A mobile robot's body rests on a fixed cross shaft, on whose ends the wheel carriers pivot. Two hangers hold this shaft under the chassis plate.

Datum: the underside of the plate, midway between its two threads; Z down, Y along the shaft.
- The plate is 10 mm steel with M6 threads through it at x = ±18.
- The shaft is 16 h7, ground; its axis lies at z = 20. It must neither turn nor slide.
- A wheel carrier's bush flange runs at y = 24.5 on the outboard side.
- The floor is at z = 60, and thresholds of 13 mm must pass beneath.
- The shaft pushes up with about 165 N per hanger at rest; allow 500 N for knocks.
- The shaft is slid in from the side after both hangers are fitted.
- Damp floors are possible.
- Yearly need: 200.

Both hangers must line up so that the shaft slides through by hand. I mill a block from 6061-T6 and ream the bore to 16.02 mm, parallel to the mounting face. Black anodising protects it near the floor. Its layer would narrow the bore by 0.01 to 0.02 mm, up to all of the shaft's least play, so the bore is plugged in the bath and greased when the shaft goes in.

The block is 52 × 48 × 34 mm. Its 48 mm along the shaft leaves 0.5 mm to the bush flange and gives the shaft a long seat: 500 N on 16 × 48 mm is 0.65 MPa. Its underside stays 26 mm above the floor, double the threshold.

Two M6 screws enter from below. Their heads sit in 11 mm counterbores, 22 mm from the plate, so M6 × 30 uses 8 mm of the plate's thread. The holes are a close 6.2 mm to limit misalignment. They still let each hanger sit 0.1 mm off, five times the shaft's least play of 0.02 mm, so the screws stay loose until the shaft is through both bores, and are tightened then. About 4.6 mm of metal remains between counterbore and bore. An M4 set screw from below locks the shaft.

The part in build123d (millimetres):

```python
"""Shaft block."""

from math import radians, sin, tan
from build123d import *

FREE_SEAT_FIT = 0.02
CHASSIS_Z = (60, 70)
PIVOT_Z = 40
ROCKER_SHAFT = (16, 385)
PIVOT_BLOCK, PIVOT_BOLT, PIVOT_BOLT_SEAT, CLOSE_M6, M6_HEAD_BORE = (52, 48, 34), 18, 22, 6.2, 11  # long, wide, high
Y = Vector(0, 1, 0)
Z = Vector(0, 0, 1)
CUT = Mode.SUBTRACT


def grid(xs, ys, zs):
    listed = lambda v: v if isinstance(v, (tuple, list)) else (v,)
    return [Vector(x, y, z) for x in listed(xs) for y in listed(ys) for z in listed(zs)]


def pair(half, middle=0):
    return middle - half, middle + half


def bosses(points, way, d, length, mode=Mode.ADD):
    with Locations(*[Plane(Vector(p), z_dir=way) for p in points]):
        Cylinder(d / 2, length, align=(Align.CENTER, Align.CENTER, Align.MIN), mode=mode)


def holes(points, out, d, depth):
    bosses(points, -out, d, depth, CUT)


def prism(plane, sketch, start, end, mode=Mode.ADD):
    extrude(plane.offset(start) * sketch, end - start, dir=plane.z_dir, mode=mode)


def outline(corners):
    """A polygon through (x, y) or (x, y, corner radius)."""
    points, arcs = [Vector(*c[:2]) for c in corners], []
    for a, p, b, (_, _, *r) in zip(points[-1:] + points, points, points[1:] + points[:1], corners):
        u, v = (a - p).normalized(), (b - p).normalized()
        half = radians(u.get_angle(v)) / 2
        arcs.append([p + u * r[0] / tan(half), p + (u + v).normalized() * r[0] * (1 / sin(half) - 1), p + v * r[0] / tan(half)] if r else [p])
    edges = [Edge.make_three_point_arc(*arc) for arc in arcs if arc[1:]] + [Edge.make_line(a[-1], b[0]) for a, b in zip(arcs, arcs[1:] + arcs[:1]) if a[-1] != b[0]]
    face = Face(Wire(edges))
    return Sketch([face if face.normal_at().Z > 0 else -face])


def oblong(xs, ys, r):
    return outline([(xs[0], ys[0], r), (xs[1], ys[0], r), (xs[1], ys[1], r), (xs[0], ys[1], r)])


def recesses(seats, out, d, head, floor):
    """Screw holes, counterbored from outside down to the seats of the heads."""
    bosses(seats, out, head, 90, CUT)
    holes(seats, out, d, floor)


bore = ROCKER_SHAFT[0] + FREE_SEAT_FIT
set_screw = True

(long, wide, high), axis = PIVOT_BLOCK, CHASSIS_Z[0] - PIVOT_Z
with BuildPart() as p:
    prism(Plane.XY, oblong(pair(long / 2), pair(wide / 2), 3), 0, high)
    recesses(grid(pair(PIVOT_BOLT), 0, PIVOT_BOLT_SEAT), Z, CLOSE_M6, M6_HEAD_BORE, PIVOT_BOLT_SEAT)
    holes([(0, wide / 2, axis)], Y, bore, wide)
    if set_screw:
        holes([(0, 0, high)], Z, 4, high - axis)

result = p.part
```
